Behind the chassis plate of a rack generator, water joints sit beside the mains entry. We need a part that catches drips and leads them out through the rear panel, shelters the mains parts, and parts incoming air above from outgoing air below. 500 a year.

In mm: x from the centre, y from the plate's rear edge, z from its mid-height.

- Plate edge: M4 threads at x ±55, z 0; underside z -8.
- Rear panel: inner face y 90; drain slot 12 x 5 at x 50, z -16; a plate screwed outside it, open round the slot, ends at y 95.5. Its side flanges start at y 75.5, inner faces x ±105.
- Covers: inner faces x ±106.5.
- Water units: x 12 to 88, down to z -15.
- Spacers from plate to panel: 8 mm hexagons at x ±97.5, z 0.
- Breaker: up to x 1.5, top z -7.5.
- Fans: x 8 to 92, top z -18.5.

One sheet can do all three jobs if it steps down from a roof over the mains to a pan under the water. I laser-cut and bend it from 1 mm 5052-H32 aluminium.

The neighbours leave narrow bands for both levels. The roof, centred at z -6, passes 1 mm over the breaker and at least 0.9 mm under the spacer. The pan, centred at z -17.5, lies 2 mm under the water units and 0.5 mm over the fans. The step stands at x 5, between breaker and water units.

The pan is 9 mm deep. Its 10 mm wide spout passes through the drain slot and ends 3 mm beyond the plate outside, so drops fall clear of it. The bent edges don't meet at the corners; silicone closes these and the 0.5 mm gap at the rear panel.

Three more gaps need closing. The pan's front edge only just reaches the plate's underside, with no lap, so water that creeps along a tube and down the plate's edge could slip in under the plate, where more mains parts hang. A 3 mm bead of silicone closes this joint too, from x 5 to 104, and runs up round the screw tab at x 55, so that no water gets behind it. And between the pan's right wall and the cover a slot 2 mm wide and 73 mm long would let incoming air straight through to the fans; a strip of self-adhesive 3 mm foam on the wall's outside, from y 2 to 74, fills it, pressed to 2 mm by the cover. Last, left of x -91.5 the roof has no upturned edge and stops 2 mm short of the plate, on the mains side; silicone fills this gap too, out to x -106.

Upturned front edges take the two M4 screws. A notch at the left rear corner clears the panel's flange by 1 mm.

The part in OpenSCAD (millimetres):

```openscad
/*
Drip tray. A pan under the water joints that drains through the rear panel, and a roof over the mains entry. It also parts
incoming from outgoing air. The pan's corners, front edge and rear edge and the roof's left front corner take a bead of silicone.
A strip of 3 mm foam on the outside of the pan's right wall fills the slot to the cover.
*/

$fn = 96;

WIDTH = 216;
DEPTH = 525;
SHEET = 1.5;
SIDE = WIDTH / 2;
REAR = DEPTH - SHEET;  // inside of the rear panel
CLEAR = 4.5;  // M4
PLATE_REAR = 433.5;
DECK = 8;
TIE_RODS = [-97.5, 97.5];
TUBE_R = 25;
WATER_X = 2 * TUBE_R;
TRAY_STEP = 5;
TRAY_Z = -17.5;
SHELF_Z = -6;
TRAY_SCREWS = [-55, 55];
SPOUT = [10, 9];
SHIELD_T = 1;
eps = 0.01;

t = SHIELD_T;
left = SHEET + 0.5 - SIDE;
right = SIDE - 2 * SHEET - 1;
rear = REAR - PLATE_REAR - 0.5;

function unit(v) = v / norm(v);
function normal(u) = [-u.y, u.x];

// Quarter bend at p, from direction u to direction v; side is 1 for the left skin, -1 for the right
function bend(p, u, v, t, side) =
    let (
        r = 1.5 * t,
        skin_r = r - side * sign(u.x * v.y - u.y * v.x) * t / 2,
        steps = ceil($fn / 4)
    )
    [for (i = [0 : steps])
        let (a = 90 * i / steps)
        p + r * (v - u) + skin_r * (sin(a) * u - cos(a) * v)];

function skin(points, t, side) =
    let (
        n = len(points) - 1,
        dirs = [for (i = [0 : n - 1]) unit(points[i + 1] - points[i])]
    )
    concat(
        [points[0] + side * t / 2 * normal(dirs[0])],
        [for (i = [1 : n - 1]) each bend(points[i], dirs[i - 1], dirs[i], t, side)],
        [points[n] + side * t / 2 * normal(dirs[n - 1])]
    );

// A strip of sheet along its middle line, with square bends to an inside radius of one thickness
module folded(points, t, width) {
    a = skin(points, t, 1);
    b = skin(points, t, -1);
    linear_extrude(width)
        polygon(concat(a, [for (i = [len(b) - 1 : -1 : 0]) b[i]]));
}

module upstand(x0, x1, z, top) {
    translate([x0, 0, 0])
        rotate([90, 0, 90])
            folded([[t / 2, top], [t / 2, z], [rear, z]], t, x1 - x0);
}

difference() {
    union() {
        translate([0, rear, 0])
            rotate([90, 0, 0])
                folded([
                    [left, SHELF_Z], [TRAY_STEP, SHELF_Z], [TRAY_STEP, TRAY_Z],
                    [right, TRAY_Z], [right, -DECK]
                ], t, rear - 2 * t);

        upstand(TIE_RODS[0] + 6, TRAY_STEP - 3, SHELF_Z, 5);
        upstand(TRAY_STEP + 3, right - 3, TRAY_Z, -DECK);

        // screw tab, rooted in the upstand
        translate([TRAY_SCREWS[1] - 7, 0, -DECK - t])
            cube([14, t, DECK + 5 + t]);

        // spout, rooted in the pan
        translate([WATER_X - SPOUT.x / 2, rear - t, TRAY_Z - t / 2])
            cube([SPOUT.x, SPOUT.y + t, t]);
    }

    // round the panel's flange
    translate([left, rear, SHELF_Z])
        cube([4, 31, t + 2 * eps], center = true);

    for (x = TRAY_SCREWS)
        translate([x, -eps, 0])
            rotate([-90, 0, 0])
                cylinder(d = CLEAR, h = 4 + eps);
}
```
